The soft end of a prosthetic thumb, which closes against two fingertips 13 and 14 mm wide. Datum: the thumb's end joint; x to the tip, z to the back, mm.

- Metal core, 7 wide: front face at x 6. From (6, −0.6) a blade 4.4 high runs 18.5 at 18° downward to a bulb of 5.2 diameter.
- The core's lug, radius 2.7 about (1.9, −5.2), is bare metal underneath, where cans and handles bear.
- A link 1.5 thick leaves the lug to the rear, in the middle plane, and swings with the joint.
- The segment behind is 14.2 wide at the joint, with a 7.6 slot in which the core turns.
- Tip no further than 40 from the joint.
- Pinch 6 N; knocks to 30 N. It must not slip off, yet the workshop changes it by hand.
- Skin oils, water, food. 200 a year.

Silicone grips smooth objects, washes clean and stretches over the bulb, so the cap needs no fastener. It is compression-moulded.

The pocket copies the core's blade and bulb at 6.5 mm wide, 0.5 mm under the metal. Moulded silicone of this size varies by about 0.2 mm either way, which leaves at least 0.3 mm of stretch. A pocket only 0.1 mm under the metal could come out 7.1 mm wide, loose on the blade, with only the bulb's step of 0.4 mm above and below to keep the cap on. The rubber has to open for the bulb to pass, both in the mould and in the workshop.

The outside starts 14.2 mm wide, flush with the segment behind, and 12.4 mm high. Toward the tip it widens to 15.3 mm, because two fingertips land on it side by side, and thins to 11.2 mm. A short dome of 5 mm keeps the end blunt and the pad long. The body bends 24° over its length toward the fingers, and the tip lies about 35 mm from the joint.

A heel, 1.2 mm thick and 6.4 mm wide, runs back under the lug so that a can meets rubber. It is narrower than the pocket: at 6.8 mm, a skin of 0.15 mm would be left on either side of the lug and tear in the slot. A 2.1 mm slit in it clears the link.

The part in build123d (millimetres):

```python
"""Thumb cap."""

import math
from build123d import *

STRETCH, HEEL_EASE = 0.5, 0.1  # the pocket is narrower than the core, and the heel than the pocket
GAP = 0.3
NOSE_W = 14.2
CORE_W = 7
LINK_T = 1.5
LINK_W = 3
LEVER_R = 5.5
LEVER_ANGLE = -70
HOOK_R = 3.7
HOOK_ANGLE = 124
CORE_R, CORE_LUG = 5.5, 2.7
CORNER_R = 1.6  # left by the end mill
CAP_START, CAP_DROP, CAP_SLOPE, CAP_BEND = 6, 0.6, 10, 24
CAPS = {"long": (33, 14, 9.6, 8), "ring": (29, 14, 9.6, 8), "short": (27, 13, 9.6, 8), "little": (25, 13, 9.6, 8), "thumb": (29, 15.5, 11, 5)}
CAP_ROOT_H, HEEL_T = 12.4, 1.2  # the heel covers the core's lug
BLADE_NECK, BLADE_BULB, BLADE_SLOPE = 2.2, 2.6, 18  # half heights
BLADES = {"long": 26, "short": 18.5}  # to the middle of the bulb
FLUTES, FLUTE_W = (-0.5, -0.03, 0.52), 0.15  # valleys across an oval's back, in half widths; this cap has none
LEVER = Vector(LEVER_R, 0).rotate(Axis.Z, LEVER_ANGLE)
HOOK = Vector(HOOK_R, 0).rotate(Axis.Z, HOOK_ANGLE)


def polar(r, angle):
    return Vector(r, 0).rotate(Axis.Z, angle)


def side(point, y=0):
    """A point of a side profile, in space."""
    point = Vector(point)
    return Vector(point.X, y, point.Y)


def section(x, y0, y1, z0, z1, n, flute=0, count=24):
    """A full oval across x. n: 2 is an ellipse, 5 nearly square."""
    powers, points = n if isinstance(n, tuple) else (n, n, n), []
    for k in range(count):
        s, c = math.sin(math.tau * (k + 0.5) / count), -math.cos(math.tau * (k + 0.5) / count)
        power = powers[2] if c < 0 else powers[s > 0]
        r = (abs(s) ** power + abs(c) ** power) ** (-1 / power)
        dip = flute * sum(math.exp(-((r * s - u) / FLUTE_W) ** 2) for u in FLUTES) if c > 0 else 0
        points.append(Vector(x, (y0 + y1 + (y1 - y0) * r * s) / 2, (z0 + z1 + (z1 - z0) * r * c) / 2 - dip))
    return Wire([Edge.make_spline(points, periodic=True, parameters=list(range(count + 1)))])


DOME = [(math.sin(math.radians(a)), math.cos(math.radians(a))) for a in (20, 38, 54, 68, 78, 85)]  # advance, size


def blade_end(cap):
    return Vector(CAP_START, -CAP_DROP) + polar(BLADES[cap], -BLADE_SLOPE)


LUG_REAR, LUG_FRONT = LEVER_ANGLE - math.degrees(math.acos((CORE_R - CORE_LUG) / LEVER_R)), -60


def core_outline(cap):
    """Head, spring ear, link lug and a blade whose bulb keeps the cap on."""
    root, ear_r = Vector(CAP_START, -CAP_DROP), CORE_R - HOOK.Y
    with BuildSketch() as outline:
        with BuildLine():
            behind = 2 * HOOK_ANGLE - 90
            spring_ear = CenterArc(HOOK, ear_r, 90, behind - 90)
            head = CenterArc((0, 0), CORE_R, behind, 360 + LUG_REAR - behind)
            lug = CenterArc(LEVER, CORE_LUG, LUG_REAR, LUG_FRONT - LUG_REAR)
            Line(spring_ear @ 1, head @ 0)
            Line(head @ 1, lug @ 0)
            rise = PolarLine(lug @ 1, CAP_START - (lug @ 1).X, LUG_FRONT + 90, length_mode=LengthMode.HORIZONTAL)
            Polyline(rise @ 1, (CAP_START, CORE_R), spring_ear @ 0)
        make_face()
        fillet(outline.vertices().group_by(Axis.X)[-1], 0.6)
        SlotCenterPoint((root + blade_end(cap)) / 2 - polar(1, -BLADE_SLOPE), blade_end(cap), 2 * BLADE_NECK)
        with Locations(blade_end(cap)):
            Circle(BLADE_BULB)
        fillet(outline.vertices().sort_by_distance(root)[:2], CORNER_R)
        fillet(outline.vertices().sort_by_distance(blade_end(cap) - polar(BLADE_BULB, -BLADE_SLOPE))[:2], 2 * CORNER_R)
    return outline.sketch


def cap_body(kind):
    """The fingertip's outside: ovals along an arc, closed by a dome."""
    length, width, tip_h, dome_l = CAPS[kind]
    spine = Edge.make_tangent_arc(side((CAP_START, -CAP_DROP)), side(polar(1, -CAP_SLOPE)),
                                  side(Vector(CAP_START, -CAP_DROP) + polar(length, -CAP_SLOPE - CAP_BEND / 2)))
    shank = length - dome_l
    rows = [(shank * k / 7, 1) for k in range(8)] + [(shank + dome_l * ahead, size) for ahead, size in DOME]
    ovals = []
    for run, size in rows:
        along = run / length
        w, h = size * (NOSE_W + (width - NOSE_W) * along) / 2, size * (CAP_ROOT_H + (tip_h - CAP_ROOT_H) * along) / 2
        ovals.append(Pos(spine @ along) * Rot(0, (CAP_SLOPE + CAP_BEND) * along, 0) * section(0, -w, w, -h, h, 2.8 - 0.7 * along, count=16))
    return Solid.make_loft(ovals)


def cap_pocket(kind):
    """The core's blade, a little thinner, so that the cap is stretched on."""
    with BuildPart() as part:
        extrude(Plane.XZ * core_outline("long" if kind == "long" else "short"), amount=(CORE_W - STRETCH) / 2, both=True)
    return part.part


def heel_slit():
    """Room for the link."""
    with BuildPart() as part:
        with Locations((LEVER.X + LINK_W / 2, 0, 0)):
            Box(4 * CORE_R, LINK_T + 2 * GAP, 4 * CORE_R, align=(Align.MAX, Align.CENTER, Align.CENTER))
    return part.part


def cap_heel():
    """Runs back over the lug, where a can or a handle bears."""
    with BuildPart() as part:
        with BuildSketch(Plane.XZ):
            with BuildLine():
                sole = CenterArc(LEVER, CORE_LUG + HEEL_T, LUG_REAR + 4, -86 - LUG_REAR)
                run = PolarLine(sole @ 1, 2 * CAP_START, direction=sole % 1)
                Polyline(run @ 1, (CAP_START, -CORE_R + 1), LEVER, sole @ 0)
            make_face()
        extrude(amount=(CORE_W - STRETCH - HEEL_EASE) / 2, both=True)
        add(heel_slit(), mode=Mode.SUBTRACT)
    return part.part


kind = "thumb"

with BuildPart() as part:
    add(cap_body(kind))
    add(cap_heel())
    add(cap_pocket(kind), mode=Mode.SUBTRACT)

result = part.part
```
